- Carries a portable drill's spindle and gears on its feed slide; 2,000 a year. Grease inside, chips outside.
- Datum: spindle axis and top joint face; x rearwards, z up, mm.
- Spindle: bearing 55 × 13, z −184 to −171, 1 mm shim above, 2 mm circlip below; bearing 47 × 8, top −71; seal 47 × 7 beneath.
- Needle bearings: 14 × 10 at (39.2, −19.2), top −51.2; 20 × 12 at (36.5, 13.7), top −71.2.
- Shift rod: 6, at (11, 34), foot −77.
- Gears reach x −30 to 63.5, y −43 to 41.
- Lid: M5 at (−31.5, ±38.5), (71, ±39); 4 mm dowels (74.5, ±30.5).
- Slide: face x 82, with a band 48 wide standing 3.5 proud of it down the middle, from z −149 up past the joint face; M6 at y ±36.5, z −22, −66, −112.
- Guard support: face x −44.35; M5 at z −90, −140; three M5 sprung plungers reach 7.3 past the face at z −74, −115, −156.
- Selector: M4 screw in a 7.2 stem through +y wall, x 24, z −27.3 to −10.3; M5 sprung detent screw in the same wall, x −4.5, z −21.8.
- Drift: along y, z −118 to −91.
- Coolant: the ring's stay, an upright 5 mm rod at (0, 39), top z −164, is held against turning; hose clip, M4 on the pad's +y flank, x 76, z −89.
- Thrust: 2 kN upwards.

Thrust and weight settle the material: A380 aluminium, die-cast, with the bearing seats bored and 0.6 mm of stock milled off the joint faces.

The thrust enters through the shim at a shoulder above the lower bearing. That shoulder has 235 mm², so it sees 8.5 MPa. From there it has 82 mm to travel to the slide. Two webs tie the slender nose to the slide's pad. The 164 Nm pulls hardest on the lowest M6 screws, about 530 N each.

The gear room follows the wheels, with about 2 mm to spare at the tightest places. Each needle bearing gets its own boss at its own height, and the seats are 0.02 mm under size to grip the thin shells.

The side openings are formed by slides in the die: a slot for the selector's screw, and two windows for the drift. The windows overrun the drift's range by 2 mm below and 4.5 mm above, so the drift never bears on aluminium. A roof inside keeps the grease away from them.

CAD program (FreeCAD, mm):

```python
"""Gearbox case."""

import math
import FreeCAD as App
import Part
from FreeCAD import Vector

SIDES = (-1, 1)
DOWN = (0, 0, -1)
FRONT = (-1, 0, 0)
REAR = (1, 0, 0)
NEAR = (0, -1, 0)
PITCH = {3: 0.5, 4: 0.7, 5: 0.8, 6: 1, 8: 1.25, 10: 1.5}
DRAFT, STOCK = 1, 0.6  # degrees on cast and moulded walls; machining stock on castings


def polar(radius, angle, centre=(0, 0)):
    return centre[0] + radius * math.cos(math.radians(angle)), centre[1] + radius * math.sin(math.radians(angle))


def bearing_of(a, b):
    """The direction from a to b, in degrees."""
    return math.degrees(math.atan2(b[1] - a[1], b[0] - a[0]))


def slope(angle):
    return math.tan(math.radians(angle))


HOUSING_W = 92
SLIDE_FACE = -8
SPINDLE_X, JOINT_Z, MOTOR_OFFSET = -90, 287, 20
CASE = [(STOCK, -37, 69, 50, 34, 10), (-61, -36, 68, 49, 33, 9), (-93, -33.5, 48, 33.5, 33, 24), (-95, -28, 47, 28, 27, 20), (-131, -27, 30, 27.5, 26, 26)]  # z, front, rear, half width, radii
CASE_ROOM = [(2, -33.5, 66, 46, 30, 11), (-60, -32.7, 65.2, 45, 29, 10), (-88.5, -30.5, 46.5, 31.2, 28.5, 18)]
NOSE_D = 65.2
NOSE_TOP = -90
NOSE_Z = -190
SEAT_Z = -170
SEAL_Z = -86.2
BOSS_Z = -71
PAD_X, PAD_Z, PAD_Y, PAD_HALF, PAD_SCREWS = SLIDE_FACE - SPINDLE_X, -124, 36.5, HOUSING_W / 2 + 1, (-22, -66, -112)
CLIP_X, CLIP_Z = 76, -89  # a clip on the pad's far flank holds the coolant hose clear of the guard
CASE_SCREWS = [(x, y * s) for x, y in ((-31.5, 38.5), (71, 39)) for s in SIDES]
DOWELS = [(74.5, 30.5 * s) for s in SIDES]
WEB_Y = (22.6, 25.8)  # the webs stand back from the cone that runs down into the nose
FIN_X, FIN_T, FIN_Z = -44.35, 12, (-175, -55)
MOTOR_PINION, FIRST_WHEEL = (0.8, 10, 0.3, 25), (0.8, 58, -0.3, 25)
LOW_PINION = (1, 13, 0.5, 25)
LOW_WHEEL = (1, 53, -0.5, 25)
FINAL_PINION, SPINDLE_GEAR = (1.5, 13, 0.5, 25), (1.5, 39, -0.5, 25)
LOW_FACE = 10
GROOVE = 3
SHIFT = 17


def centres(a, b):
    return a[0] * (a[1] + b[1]) / 2


MOTOR = (MOTOR_OFFSET, 0)
SHAFT_A = polar(centres(MOTOR_PINION, FIRST_WHEEL), -45, MOTOR)
_a, _b, _c = math.hypot(*SHAFT_A), centres(FINAL_PINION, SPINDLE_GEAR), centres(LOW_PINION, LOW_WHEEL)
SHAFT_B = polar(_b, bearing_of((0, 0), SHAFT_A) + math.degrees(math.acos((_a**2 + _b**2 - _c**2) / (2 * _a * _b))))
SHAFT_Z = -81
LOW_Z = 32
NEEDLE, PINION_NEEDLE = (10, 14, 10), (14, 20, 12)  # bore, outside, width: HK1010, and HK1412 beside the final pinion
FIRST_RISE = 20  # the first shaft's lower bearing stands on a taller boss, right under its pinion
ROD = (11, 34)
ROD_D = 6
FORK_T = 2.66
FORK_H = 23
FORK_Z = SHAFT_Z + LOW_Z + LOW_FACE + (GROOVE - FORK_T) / 2
SELECTOR_X, SELECTOR_Y, SELECTOR_Z, DETENT_X, DETENT_Z = 24, 51, FORK_Z + FORK_H / 2, -4.5, FORK_Z + SHIFT
SLOT = (78, 105)
SPINDLE_Z = 91
STAY_RIBS = (-182, -158)
SUPPORT_SCREWS = (-25, 25)
SUPPORT_PLUNGERS = (-41, 0, 41)


def hole(at, along, d, depth, **more):
    """A drilled hole; more gives tap and tap_depth, or ream, and may give the drill's point angle."""
    return dict(at=at, along=along, d=d, depth=depth, **more)


def tapped(at, along, m, length):
    pitch = PITCH[m]
    core = m - pitch if m != 8 else 6.8
    return hole(at, along, round(core, 1), round(length + 1.5 * pitch + 0.3 * core + 0.2, 1), tap=m, tap_depth=length)


def bores(holes):
    """The room that these holes take, threads at their major diameter."""
    rooms = []
    for h in holes:
        d, tip = h["d"], h["d"] / 2 / slope(h.get("angle", 118) / 2)
        wide, end = (h["tap"], h["tap_depth"]) if "tap" in h else (h["ream"], h["depth"] - tip - 0.5)
        room = turned([(0, -1), (wide, -1), (wide, end), (d, end), (d, h["depth"] - tip), (0, h["depth"])])
        room.Placement = App.Placement(Vector(*h["at"]), App.Rotation(Vector(0, 0, 1), Vector(*h["along"])))
        rooms.append(room)
    return rooms


def turned(points):
    """A solid about z from the (diameter, z) points of its closed profile."""
    profile = [Vector(d / 2, 0, z) for d, z in points]
    return Part.Face(Part.makePolygon(profile + profile[:1])).revolve(Vector(0, 0, 0), Vector(0, 0, 1), 360)


def level(z):
    return App.Placement(Vector(0, 0, z), App.Rotation())


def side(y=0):
    """The plane of the side view, x and z, facing the viewer."""
    return App.Placement(Vector(0, y, 0), App.Rotation(Vector(1, 0, 0), 90))


def end_on(x):
    """The plane across the machine, y and z, facing the rear."""
    return App.Placement(Vector(x, 0, 0), App.Rotation(Vector(1, 1, 1), 120))


def oblong(u0, u1, v0, v1, r0, r1, z):
    """The wire of a rectangle at height z, with corner radii r0 at u0 and r1 at u1."""
    if min(r0, r1) <= 0:
        return Part.makePolygon([Vector(u, v, z) for u, v in ((u1, v1), (u0, v1), (u0, v0), (u1, v0), (u1, v1))])
    corners = ((u1 - r1, v1 - r1, r1, 0), (u0 + r0, v1 - r0, r0, 90), (u0 + r0, v0 + r0, r0, 180), (u1 - r1, v0 + r1, r1, 270))
    arcs = [Part.makeCircle(r, Vector(u, v, z), Vector(0, 0, 1), a, a + 90) for u, v, r, a in corners]
    edges = []
    for arc, following in zip(arcs, arcs[1:] + arcs[:1]):
        edges += [arc, Part.makeLine(arc.Vertexes[1].Point, following.Vertexes[0].Point)]
    return Part.Wire(edges)


def plug(plane, outline, depth, draft=DRAFT):
    """An oblong (u0, u1, v0, v1 and perhaps a corner radius) on a plane, drawn out by depth (either way) and narrowing as it goes."""
    (u0, u1), (v0, v1) = sorted(outline[:2]), sorted(outline[2:4])
    r = outline[4] if len(outline) > 4 else 0
    inset = abs(depth) * slope(draft)
    foot = oblong(u0 + inset, u1 - inset, v0 + inset, v1 - inset, r - inset, r - inset, depth)
    body = Part.makeLoft([oblong(u0, u1, v0, v1, r, r, 0), foot], True, True)
    body.Placement = plane
    return body


def discs(plane, d, spots, depth, draft=DRAFT):
    """Round plugs on a plane, drawn out by depth (either way) and narrowing as they go."""
    end, along = d / 2 - abs(depth) * slope(draft), Vector(0, 0, math.copysign(1, depth))
    body = Part.makeCompound([Part.makeCone(d / 2, end, abs(depth), Vector(u, v, 0), along) for u, v in spots])
    body.Placement = plane
    return body


def case_loft(rows):
    return Part.makeLoft([oblong(front, rear, -half, half, r_front, r_rear, z) for z, front, rear, half, r_front, r_rear in rows], True, True)


DRIFT_WINDOW = (SPINDLE_Z - JOINT_Z + SLOT[0] - 2, SPINDLE_Z - JOINT_Z + SLOT[1] + 4.5)  # it overruns the spindle's slot, so the drift bears on steel only
FIN_MIDDLE = sum(FIN_Z) / 2
FIRST_BOSS_Z = BOSS_Z + FIRST_RISE
SHAFT_BOSSES = [(SHAFT_A, FIRST_BOSS_Z, NEEDLE), (SHAFT_B, BOSS_Z, PINION_NEEDLE)]  # place, top, bearing
CLIP_SEAT = (CLIP_X, PAD_HALF - (STOCK - CLIP_Z) * slope(DRAFT), CLIP_Z)  # on the pad's drafted flank


def case_windows():
    """Openings that the side slides of the die form: for the drift, and for the selector's screw."""
    drift = (-5, 5, *DRIFT_WINDOW, 3)
    slot = (SELECTOR_X - 3.9, SELECTOR_X + 3.9, SELECTOR_Z - 3.65, SELECTOR_Z + SHIFT + 3.65, 3.6)
    return plug(side(-50), drift, -29), plug(side(50), drift, 29), plug(side(SELECTOR_Y), slot, 8, 1.5)


def case_relief():
    """The hollow behind the pad, clear of the slide's band, and the cored leads of its screws."""
    screws, pad, depth = [(s * PAD_Y, z) for s in SIDES for z in PAD_SCREWS], end_on(PAD_X + STOCK), 70.5 - PAD_X - STOCK
    relief = plug(pad, (-25, 25, -140, 10), depth, 2).fuse(plug(pad, (-42.3, 42.3, -140, -6.5), depth, 2))
    for y, z in screws:
        relief = relief.cut(plug(pad, (y - math.copysign(6, y), 2 * y, z - 6, z + 6, 5.5), depth, -2))
    relief = relief.cut(plug(pad, (37.5, 60, CLIP_Z - 4.5, CLIP_Z + 4.5, 2), depth, -2))  # boss for the hose clip's screw
    for _, y in CASE_SCREWS[2:]:
        relief = relief.cut(plug(end_on(70), (y - math.copysign(4.6, y), 2 * y, -12.5, 0), 5.4, 2))
    return relief, discs(pad, 4.8, screws, depth, 2)


def case_pad():
    """The pad for the slide, and the two webs that tie it to the nose."""
    pad = plug(level(STOCK), (64.5, 95, -PAD_HALF, PAD_HALF, 2), PAD_Z - STOCK)
    for s in SIDES:
        pad = pad.fuse(plug(level(-60), (7, 69, s * 19, s * WEB_Y[1]), -82, 0.55))
    # their arched underside
    pad = pad.cut(plug(side(50), (36, 140, -180, PAD_Z, 24), 100, 0))
    ramp = Part.makePolygon([Vector(x, -50, z) for x, z in ((45, -131.5), (5, -141), (5, -150), (45, -150), (45, -131.5))])
    pad = pad.cut(Part.Face(ramp).extrude(Vector(0, 100, 0)))
    return pad.cut(Part.makeBox(50, 200, 400, Vector(PAD_X + STOCK, -100, -200)))


def case_room():
    """The room inside, around the bosses that stand on its floor."""
    room, floor = case_loft(CASE_ROOM), CASE_ROOM[-1][0]
    for p, z, (_, d, _) in SHAFT_BOSSES:
        room = room.cut(discs(level(floor), d + 9, [p], z + STOCK - floor, 1.5))
    for d, p in ((54.5, (0, 0)), (13, ROD)):
        room = room.cut(discs(level(floor), d, [p], BOSS_Z + STOCK - floor, 1.5))
    tie = plug(level(floor), (24, 32, -6, 6), BOSS_Z + STOCK - floor, 1.5)
    room = room.cut(tie.rotated(Vector(0, 0, 0), Vector(0, 0, 1), bearing_of((0, 0), SHAFT_B)))
    return room.cut(plug(level(floor), (-8.5, 8.5, -40, 40), DRIFT_WINDOW[1] + 3 - floor, 1.5))  # roofs the drift windows


def case_casting():
    top, bosses, fin = level(STOCK), level(BOSS_Z + STOCK), end_on(FIN_X)
    casting = case_loft(CASE).fuse(discs(top, 13, CASE_SCREWS[:2], -14, 4)).fuse(case_pad())
    for hollow in case_relief():
        casting = casting.cut(hollow)
    casting = casting.cut(plug(level(-145), (23.2, 67.4, -WEB_Y[0], WEB_Y[0]), 52.5, 0.55))  # between the webs
    casting = casting.fuse(discs(level(NOSE_TOP), NOSE_D, [(0, 0)], NOSE_Z - STOCK - NOSE_TOP, 0.55))

    # the fin that carries the guard
    casting = casting.fuse(
        plug(end_on(-31), (-3, 3, *FIN_Z, 2), FIN_X + 31, 2)
        .fuse(discs(end_on(-30), FIN_T, [(0, FIN_MIDDLE + z) for z in SUPPORT_SCREWS + SUPPORT_PLUNGERS], FIN_X + 30, 2))
    )
    for d, deep, spots in ((4, 11.5, SUPPORT_SCREWS), (6.2, 10.5, SUPPORT_PLUNGERS)):
        casting = casting.cut(discs(fin, d, [(0, FIN_MIDDLE + z) for z in spots], deep, 2))

    casting = casting.fuse(plug(side(47), (DETENT_X - 6.5, 36, -58, -2, 4), 47 - SELECTOR_Y, 10))  # the selector's pad
    for s in SIDES:  # two ribs hold the coolant ring's stay
        casting = casting.fuse(plug(side(30), (s * 2.5, s * 7, *STAY_RIBS), -14))

    casting = casting.cut(case_room())
    for p, z, (_, d, _) in SHAFT_BOSSES:
        casting = casting.cut(discs(level(z + STOCK), d - 0.8, [p], BOSS_Z - 18 - z, 1.2))
    casting = casting.cut(discs(bosses, 5.2, [ROD], -10, 2)).cut(discs(top, 3.9, CASE_SCREWS, -9, 2))
    casting = casting.cut(turned([(0, NOSE_Z - 1), (54.2, NOSE_Z - 1), (53.4, SEAT_Z - 0.5), (52.2, SEAT_Z - 0.5), (50.7, SEAL_Z - 5), (45.8, SEAL_Z + 1), (46.2, BOSS_Z - 1.5), (49, BOSS_Z + 1), (0, BOSS_Z + 1)]))
    for window in case_windows():
        casting = casting.cut(window)
    return casting


NEEDLE_TIGHT = 0.02  # seat R6, for a needle bearing in light alloy
NOSE_SEAT = 54.99
UPPER_SEAT = 46.99
NOSE_GROOVE = (58, SEAT_Z - 16.15, SEAT_Z - 14)  # circlip DIN 472
SPOT_FACES = [(56, (0, 0), BOSS_Z), *[(30, p, z) for p, z, _ in SHAFT_BOSSES], (13, ROD, BOSS_Z)]
CASE_TOP_HOLES = [*[tapped((*p, 0), DOWN, 5, 8) for p in CASE_SCREWS], *[hole((*p, 0), DOWN, 3.8, 10, ream=4) for p in DOWELS]]
CASE_DEEP_HOLES = [hole((*ROD, BOSS_Z), DOWN, 5.8, 9, ream=ROD_D), *[hole((*p, z), DOWN, d - 0.5, wide + 1.5, ream=d - NEEDLE_TIGHT, angle=180) for p, z, (_, d, wide) in SHAFT_BOSSES]]
CASE_PAD_HOLES = [tapped((PAD_X, s * PAD_Y, z), FRONT, 6, 10.5) for s in SIDES for z in PAD_SCREWS]
CASE_HOLES = [
    *[tapped((FIN_X, 0, FIN_MIDDLE + z), REAR, 5, 8.5) for z in SUPPORT_SCREWS],
    tapped((DETENT_X, SELECTOR_Y, DETENT_Z), NEAR, 5, 7.5),
    tapped(CLIP_SEAT, (0, -1, slope(DRAFT)), 4, 10),
]

case = case_casting()
case = case.cut(Part.makeBox(300, 200, 5, Vector(-150, -100, 0)))  # joint face
case = case.cut(Part.makeBox(5, 120, 150, Vector(PAD_X, -60, -140)))
for d, p, z in SPOT_FACES:
    case = case.cut(Part.makeCylinder(d / 2, 1, Vector(*p, z)))
for d, low, high in ((80, NOSE_Z - 2, NOSE_Z), (NOSE_SEAT, NOSE_Z, SEAT_Z), (UPPER_SEAT, SEAT_Z, BOSS_Z), NOSE_GROOVE):
    case = case.cut(Part.makeCylinder(d / 2, high - low, Vector(0, 0, low)))
for room in bores(CASE_TOP_HOLES + CASE_DEEP_HOLES + CASE_PAD_HOLES + CASE_HOLES):
    case = case.cut(room)

result = case.removeSplitter()
Part.show(result)
```
